Between a robot's two frame rails, whose inner faces are 154 mm apart, this piece holds the pin on which the front axle rocks. From the deck's underside (z = 0) and the pin's middle, the 9.95 mm pin runs along x at z = −16. The rocking block on it is 47.8 mm long over its flanges and 40 mm wide, reaches up to z = −5, and swings 3° each way. The rails have holes for M4 screws at x = ±29, z = −6 and −19, and the deck at x = ±29, y = ±56. A cable with an 11 x 8 mm plug must pass along x at y = 38, z = −12.5, through an 18 mm bush. The axle beam's top is at z = −35. Each pin seat may take 441 N. Build rate: 20 a year.

Two separate bars would leave the pin's seats to be lined up by screws and rails. I make both cheeks from one block of 6061, ream the 10 mm seats in a single pass, and only then mill the window between them.

The window is 48 mm long, which gives the block 0.2 mm of end play. Each cheek is 10 mm thick, enough for M4 threads in its ends and top. The depth of 25 mm leaves 4 mm under the pin and 10 mm above the level beam.

As a beam across 154 mm, a cheek sees at most 441 × 154 / 4 = 17,000 N mm, or 25 MPa at the pin. The weaker place is the 18 mm cable way, with 3.5 mm of metal above and below. Treated as a square opening it stays under 65 MPa, against some 240 MPa yield.

The window's corners have an 11 mm radius, for a stout cutter. A second cable way mirrors the first.

CAD program (FreeCAD, mm):

```python
"""Pivot yoke. Both cheeks of the rocker in one piece, so that the pin's seats are reamed in line."""

import math
import FreeCAD as App
import Part
from FreeCAD import Vector

PITCH = {3: 0.5, 4: 0.7, 5: 0.8, 6: 1.0}
DRILL_POINT = 140
DOWN = (0, 0, -1)
AFT = (-1, 0, 0)
SIDES = (-1, 1)
AXLE_X = 197
BEAM_T = 12
BEAM_Z = 76
PIVOT_Z = 107
BUSH_BORE = 10
RAIL_Y = 82
RAIL_T = 10
RAIL_H = 35
RAIL_Z = BEAM_Z + BEAM_T
DECK_Z = RAIL_Z + RAIL_H
INNER_HALF = RAIL_Y - RAIL_T / 2
BAR_T, BAR_H, BAR_SCREW_Z, BAR_SCREW_Y = 10, 25, (104, 117), 56
YOKE_L, YOKE_WINDOW_W, YOKE_CORNER = 68, 142, 11
YOKE_BAR_X = [AXLE_X + s * (YOKE_L - BAR_T) / 2 for s in SIDES]
WAY_Y = 38
WAY_Z = 110.5
WAY_D = 18


def drilled(d, depth, along, points, **more):
    """Holes that start at the points and run along a direction."""
    return dict(d=d, depth=depth, along=along, points=list(points), **more)


def tapped(m, length, along, points, through=False):
    """Tapped holes; a blind one is drilled deeper than its thread by three pitches, rounded up to a whole millimetre."""
    return drilled(m - PITCH[m], length if through else length + math.ceil(3 * PITCH[m]), along, points, tap=m, length=length, blind=not through)


def cut_holes(shape, *patterns):
    for holes in patterns:
        r, depth, along = holes["d"] / 2, holes["depth"], Vector(*holes["along"])
        for p in holes["points"]:
            mouth = Vector(*p)
            shape = shape.cut(Part.makeCylinder(r, depth, mouth, along))
            if "tap" in holes:
                shape = shape.cut(Part.makeCylinder(holes["tap"] / 2, holes["length"], mouth, along))
            if holes.get("blind"):
                point_h = r / math.tan(math.radians(DRILL_POINT / 2))
                shape = shape.cut(Part.makeCone(r, 0, point_h, mouth + along * depth, along))
    return shape.removeSplitter()


YOKE_BARS = [x - AXLE_X for x in YOKE_BAR_X]
YOKE_END_HOLES = [tapped(4, 12, (0, -s, 0), [(x, s * INNER_HALF, z - DECK_Z) for x in YOKE_BARS for z in BAR_SCREW_Z]) for s in SIDES]
YOKE_HOLES = [
    *[drilled(WAY_D, BAR_T, (-s, 0, 0), [(s * YOKE_L / 2, y, WAY_Z - DECK_Z) for y in (-WAY_Y, WAY_Y)]) for s in SIDES],
    drilled(BUSH_BORE, YOKE_L, AFT, [(YOKE_L / 2, 0, PIVOT_Z - DECK_Z)], ream=True),
    tapped(4, 11, DOWN, [(x, s * BAR_SCREW_Y, 0) for x in YOKE_BARS for s in SIDES])]

yoke = Part.makeBox(YOKE_L, 2 * INNER_HALF, BAR_H, Vector(-YOKE_L / 2, -INNER_HALF, -BAR_H))
window_l = YOKE_L - 2 * BAR_T
window = Part.makeBox(window_l, YOKE_WINDOW_W, BAR_H, Vector(-window_l / 2, -YOKE_WINDOW_W / 2, -BAR_H))
corners = [e for e in window.Edges if e.BoundBox.ZLength > BAR_H / 2]
yoke = yoke.cut(window.makeFillet(YOKE_CORNER, corners))
yoke = cut_holes(yoke, *YOKE_END_HOLES, *YOKE_HOLES)
mouths = [e for e in yoke.Edges if isinstance(e.Curve, Part.Circle) and abs(e.Curve.Radius - BUSH_BORE / 2) < 0.01]
mouths.sort(key=lambda e: e.CenterOfMass.x)
yoke = yoke.makeChamfer(0.5, [mouths[0], mouths[-1]])

result = yoke
Part.show(result)
```
